Inside a fume hood, an electrician has to reach the backs of the switches through an opening in the side lining. Design the cover for it.

The opening is 160 wide and 300 high with 12 mm corner radii, in a flat lining 5 mm thick. The lining goes on past the opening for 58 mm upward and 67 mm toward the front; in the other directions there is more. A ring of 3 mm foam goes between cover and lining and should be pressed to 2 mm all round, so that fumes stay out of the wiring. The lining can take 4.2 mm tapping screws with 8 mm heads.

The cover faces the chamber: acid fumes, splashes, and wiping with bleach or ethanol. It comes off perhaps once in a few years. One per hood, 600 a year.

The seal decides this part: the cover must stay flat between its screws and give the foam enough width. I cut it on the router from 5 mm phenolic laminate, which resists the fumes and the cleaning agents without a coat.

It measures 204 x 344, so it laps the opening by 22 mm on every side. The screws run down the middle of that lap, 11 mm from the cover's edge and 11 mm from the opening. An 8 mm head then still has 7 mm of laminate outside it.

Six holes of 4.5 mm, three down each long side, stand 161 mm apart in height and 182 mm across. With four screws the long sides would be held only every 322 mm, and the foam could push them out in the middle. The corners have the opening's 12 mm radius, which suits a router and leaves no sharp point in the chamber.

The model, in OpenSCAD:

```openscad
// Service cover.

$fn = 96;

SIDES = [-1, 1];
CLEAR = 4.5;
LINER = 5;
COVER_W = 160;
COVER_H = 300;
COVER_R = 12;
LAP = 22;
eps = 0.01;

COVER_SCREWS = [for (s = SIDES, k = [-1, 0, 1]) [s * (COVER_W + LAP) / 2, k * (COVER_H + LAP) / 2]];

t = LINER;

module rounded_rectangle(w, h, r) {
    offset(r = r)
        square([w - 2 * r, h - 2 * r], center = true);
}

// Holes where the fittings at spots pass.
module drill(spots, d, depth) {
    for (p = spots)
        translate([p[0], p[1], -eps])
            cylinder(d = d, h = depth + 2 * eps);
}

module cover() {
    difference() {
        linear_extrude(height = t)
            rounded_rectangle(COVER_W + 2 * LAP, COVER_H + 2 * LAP, COVER_R);
        drill(COVER_SCREWS, CLEAR, t);
    }
}

cover();
```
